At the front of a 75 mm square actuator barrel, this part closes the end and guides the 31.9 mm rod. The barrel's front face is the datum. Its bore is 63 H7, with M6 threads 20 mm deep on a 56.5 mm square. The part must hold a dry bronze bush, 32 x 42 x 20 mm (outside m6), and ahead of it a rod wiper, 40 mm outside, 5 mm long in its groove and 6.5 mm with its lip. It also carries a rubber stop ring, 60 x 52 x 8 mm, which the 62 mm nut carrier meets 16 mm inside the barrel. The ring must be free to give 3.2 mm; the worst crash, an estimated 7.4 kN, squeezes it by 2.7 mm. Rod and barrel must be in line. Paper dust settles on everything. Annual quantity 400.

Bush and wiper together need 26.5 mm of depth, but a plate that thick would lengthen the actuator. So the plate is 14 mm and a hub reaches 12.5 mm into the barrel. The hub still clears the carrier by 3.5 mm when the carrier first touches the rubber.

The 62.96 mm spigot is 8 mm long, and its end face backs the stop ring. A 52 mm register, 1.5 mm high, centres the ring. Beyond it the hub drops to 48 mm so that the rubber can bulge, which leaves 3 mm of wall round the bush.

The bush seat is bored to 41.97 H7, so the press alone holds the bush. The bush in turn traps the wiper against a 1.5 mm lip with a 34.5 mm opening. Spigot and both seats are milled in one set-up in 6061, which keeps the rod in line. Counterbores 6.5 mm deep sink the M6 heads.

CAD program (CadQuery, mm):

```python
"""Front cap."""

import cadquery as cq

SIDE, CORNER, EDGE = 75, 5, 0.5  # section of cap and barrel; edge break and lead-in
SCREW_SQUARE = 56.5  # ISO 15552, size 63
CAP_T = 14
CLEAR = {3: 3.4, 4: 4.5, 5: 5.5, 6: 6.6}
BARREL_SCREWS = [(i * SCREW_SQUARE / 2, j * SCREW_SQUARE / 2) for i, j in ((1, 1), (-1, 1), (-1, -1), (1, -1))]
BORE = 63
SPIGOT_D = BORE - 0.04  # centres the cap in the bore
CAP_SINK_D, CAP_SINK = 12, 6.5
CAP_MOUTH_D, CAP_LIP = 34.5, 1.5
WIPER_D, WIPER_L = 40, 5  # groove for a DH 32 wiper
BUSH_D, BUSH_L = 42, 20  # a self-lubricating JDB bush, m6 outside and F7 inside
BUSH_SEAT_D = BUSH_D - 0.03  # bored H7 on this size, since the press alone keeps bush and wiper in the cap
CAP_L = CAP_LIP + WIPER_L + BUSH_L
CAP_SPIGOT, CAP_HUB = 8, CAP_L - CAP_T  # the bumper, which is the rubber stop ring, lies on the spigot, round the hub
BUMPER_BORE = 52
REGISTER_L, BULGE_D = 1.5, 48  # a short register centres the bumper, and beyond it the rubber has room to bulge


def cap_outline():
    return cq.Sketch().rect(SIDE, SIDE).vertices().fillet(CORNER).reset()


cap = (
    cq.Workplane("XY")
    .placeSketch(cap_outline())
    .extrude(CAP_T)
    .faces("|Z")
    .edges()
    .chamfer(EDGE)
)

# spigot, register and hub
cap = (
    cap.faces("<Z")
    .workplane()
    .circle(SPIGOT_D / 2)
    .extrude(CAP_SPIGOT)
    .faces("<Z")
    .edges()
    .chamfer(EDGE)
    .faces("<Z")
    .workplane()
    .circle(BUMPER_BORE / 2)
    .extrude(REGISTER_L)
    .faces("<Z")
    .workplane()
    .circle(BULGE_D / 2)
    .extrude(CAP_HUB - CAP_SPIGOT - REGISTER_L)
    .faces("<Z")
    .edges()
    .chamfer(EDGE)
)

# mouth, wiper groove and bush seat
cap = (
    cap.faces("<Z")
    .workplane()
    .hole(CAP_MOUTH_D)
    .faces("<Z")
    .workplane()
    .hole(WIPER_D, BUSH_L + WIPER_L)
    .faces("<Z")
    .workplane()
    .hole(BUSH_SEAT_D, BUSH_L)
    .faces("<Z")
    .edges(cq.selectors.RadiusNthSelector(0))
    .chamfer(EDGE)
)

# barrel screws
cap = (
    cap.faces(">Z")
    .workplane()
    .pushPoints(BARREL_SCREWS)
    .cboreHole(CLEAR[6], CAP_SINK_D, CAP_SINK)
    .faces(">Z")
    .edges("%CIRCLE")
    .filter(lambda e: abs(e.radius() - CAP_SINK_D / 2) < 0.01)
    .chamfer(EDGE)
)

result = cap
```
